This is the right-handed propeller of a flooded, ducted thruster for a small underwater vehicle. Put z = 0 at the duct's outer mouth, positive outward.

The duct's bore is 56.6 mm at its narrowest, at z = -35, and widens evenly to 57.3 mm at the mouth. The motor's bell, 25 mm across, turns with the propeller and ends in a flat face at z = -5, with two M2 threads 8.3 mm either side of the axis. A 9 mm boss stands on that face up to z = 0. Behind, a fixed ring 28 mm across starts at z = -25. The motor gives 0.18 N m steadily and 0.21 at its peak, and should run at 5,500 rpm held still in the water. It turns both ways, in salt water with some sand. 12,000 a year.

The motor sets the pitch. At 55.2 mm across and 55 mm of pitch, with a torque coefficient near 0.04, the propeller takes 0.04 x 1025 x 91.7² x 0.0552⁵ = 0.18 N m at 5,500 rpm. That is the motor's steady torque. The duct is 57.1 mm wide round the tips, which clear it by 0.9 mm.

The bell takes up the middle, so the hub is a sleeve that slips over it: 28 mm outside, level with the ring behind, and just over 1 mm thick. It stops 0.6 mm short of that ring. A closed nose covers the boss. Two screws in deep pockets hold it, and at peak torque each takes 0.21 / (2 x 0.0083) = 13 N.

Each of the three blades covers less than 60° seen along the axis, so they don't overlap, and the mould opens straight. For that the hub also stays 28 mm across from z = -15.5 to z = -6.5. One that is widest at z = -11 alone catches in both halves of the mould: the blades' undersides reach up to z = -7, where it is 0.13 mm a side slimmer, and their upper faces reach down to z = -15, where it is 0.04 mm slimmer. PBT with 30% glass is stiff and takes up little water, so the tip gap stays.

The part in CadQuery (millimetres):

```python
"""Propeller A."""

import math
import cadquery as cq

DRAFT = 1.5
HUB_R = 14
HUB_LAND = (-15.5, -6.5)  # no taper along the blades' roots, so that neither half of the mould catches
YOKE_D = 25
CAP_Z = (-9, -5)
PROP_R, PROP_PITCH, PROP_SKIRT, PROP_TIP, BLADE_Z = 27.6, 55, -24.4, 10, -11
PROP_SCREW_R, PROP_SCREW_Z = 8.3, -2.8
BLADE = [(10, 13, 2.2), (16, 18, 2.0), (21, 22, 1.7), (25, 21, 1.4), (28, 13, 1.2)]  # radius, chord, nominal thickness; a section's middle measures 1.2 times that along z
SLOPE = math.tan(math.radians(DRAFT))


def polar(r, degrees):
    return r * math.cos(math.radians(degrees)), r * math.sin(math.radians(degrees))


def peg(x, y, d, z0, z1, slope):
    """Round of diameter d at z0 that widens by slope a side on its way up to z1."""
    length = z1 - z0
    return cq.Workplane(obj=cq.Solid.makeCone(d / 2, d / 2 + slope * length, length, cq.Vector(x, y, z0)))


def blade_station(r, chord):
    """Half the chord, as a step round the hub and a step along it."""
    return polar(chord / 2, math.degrees(math.atan2(PROP_PITCH, 2 * math.pi * r)))


def blade_section(r, chord, thick):
    y, z = blade_station(r, chord)
    return (
        cq.Workplane("YZ", origin=(r, 0, BLADE_Z))
        .moveTo(-y, 0.4 - z)
        .threePointArc((0, thick * 0.6), (y, 0.4 + z))
        .lineTo(y, z - 0.4)
        .threePointArc((0, -thick * 0.6), (-y, -0.4 - z))
        .close()
        .val()
    )


def make_propeller_a():
    """Three right-handed blades on a sleeve that slips over the motor's bell."""
    hub = (
        cq.Workplane("XZ")
        .moveTo(0, PROP_SKIRT)
        .lineTo(HUB_R - 0.12, PROP_SKIRT)
        .lineTo(HUB_R, HUB_LAND[0])
        .lineTo(HUB_R, HUB_LAND[1])
        .lineTo(HUB_R - 0.2, CAP_Z[1])
        .radiusArc((1.2, PROP_TIP), -45)
        .lineTo(0, PROP_TIP)
        .close()
        .revolve(360, (0, 0, 0), (0, 1, 0))
    )
    room = (
        cq.Workplane("XZ")
        .moveTo(0, PROP_SKIRT)
        .lineTo(0, PROP_TIP - 2.5)
        .radiusArc((11.4, CAP_Z[1]), 42)
        .lineTo(YOKE_D / 2 + 0.08, CAP_Z[1])
        .lineTo(YOKE_D / 2 + 0.25, PROP_SKIRT)
        .close()
        .revolve(360, (0, 0, 0), (0, 1, 0))
    )
    for y in (PROP_SCREW_R, -PROP_SCREW_R):
        room = room.cut(peg(0, y, 6.6, CAP_Z[1], PROP_TIP, SLOPE))

    rim = cq.Workplane("XY").circle(PROP_R).extrude(30, both=True).rotate((0, 0, 0), (0, 0, 1), 180)
    blade = cq.Workplane(obj=cq.Solid.makeLoft([blade_section(*station) for station in BLADE])).intersect(rim)

    propeller = hub
    for angle in (60, 180, 300):
        propeller = propeller.union(blade.rotate((0, 0, 0), (0, 0, 1), angle))
    propeller = propeller.cut(room)

    screws = (
        cq.Workplane("XY", origin=(0, 0, CAP_Z[1]))
        .pushPoints([(0, PROP_SCREW_R), (0, -PROP_SCREW_R)])
        .circle(2.3 / 2)
        .extrude(PROP_SCREW_Z - CAP_Z[1])
    )
    propeller = propeller.cut(screws)
    for y in (PROP_SCREW_R, -PROP_SCREW_R):
        propeller = propeller.cut(peg(0, y, 4.2, PROP_SCREW_Z, PROP_TIP, SLOPE))
    return propeller


result = make_propeller_a()
```
